A 616 kg stamping die is lifted by slings on four lugs bolted to the top of its lower shoe, and we need 48 lugs a year for use in an oily shop. Taking the shoe's edge and top face as datum, each lug has two M8 threads, 22 mm deep, at 19 and 41 mm in from the edge, and the sling must pull upward outside it, clear of the die's upper half. The upper shoe overhangs the edge by 32 mm, 190 mm above the top face, and its own lug, right above this one, reaches 82 mm past the edge. Two lugs may have to carry everything with 30% added, which is 3.9 kN each. On the shoe a guide flange stands at least 23.5 mm to one side of the threads' line, the shoe ends 27 mm to the other side, and nothing may reach more than 122 mm past the edge.

Slings need a round seat and the shoe needs a flat one, so the lug is turned from C45 and its body is then milled to 32 mm square. The square's 45 mm diagonal fits inside the 48 mm head diameter, so its corners stay full. The lug is painted.

- **Neck:** 30 mm in diameter and 104 mm long, with 2 mm radii at both ends. With the sling at the far end, 3,900 x 104 / 2,651 mm³ = 153 MPa.
- **Head:** 48 mm across and 18 mm thick, a 9 mm lip that keeps the sling on.
- **Body:** 78 mm long. At the outer 9 mm screw hole, 3,900 x 123 / 3,925 mm³ = 122 MPa.
- **Screws:** the lug tips about its inner end, 59 and 37 mm from the screws. The outer one takes 3,900 x 182 x 59 / (59² + 37²) = 8.6 kN, or 236 MPa in an M8. An M8 x 50 reaches 18 mm into the shoe.

The closed die sets the neck's length. A 32 mm neck would lie wholly under the upper shoe, so the sling would bend round that shoe's edge and the upper lug. With 104 mm the head ends at the 122 mm limit, and a rope or chain sling, hung plumb from a lifting frame, has 22 mm of neck outside the upper lug. The longer neck costs stress, but normalised C45 yields at about 300 MPa and a class 8.8 screw at 640 MPa, so both hold.

The model, in OpenSCAD:

```openscad
// Lower lug, lying along z with its head up.
// z = 0 is the shoe's edge; the shoe's top face is the plane y = -LUG_T / 2.

$fn = 96;

CLEAR_8 = 9;
LUG_T = 32;
NECK_D = 30;
NECK_L = 104;  // brings the sling out past the upper lug
LUG_HEAD_L = 18;
NECK_R = 2;

head = 48;
edge = 1;
body = 78;
screws = [19, 41];

r = head / 2;
neck = NECK_D / 2;
end = NECK_L + LUG_HEAD_L;
eps = 0.01;

function arc(x, y, radius, from, to, steps = 24) =
    [for (i = [0 : steps])
        let (a = from + (to - from) * i / steps)
        [x + radius * cos(a), y + radius * sin(a)]];

module section() {
    polygon(concat(
        [[0, -body], [r, -body], [r, 0]],
        arc(neck + NECK_R, NECK_R, NECK_R, 270, 180),
        arc(neck + NECK_R, NECK_L - NECK_R, NECK_R, 180, 90),
        [[r - 1, NECK_L], [r, NECK_L + 1],
         [r, end - edge], [r - edge, end], [0, end]]
    ));
}

difference() {
    rotate_extrude() section();

    // square body below the neck
    translate([0, 0, -body - eps])
        linear_extrude(body + NECK_R + eps)
            difference() {
                square(3 * r, center = true);
                square(LUG_T, center = true);
            }

    // screw holes
    for (s = screws)
        translate([0, 0, -s])
            rotate([90, 0, 0])
                cylinder(d = CLEAR_8, h = 3 * r, center = true);
}
```
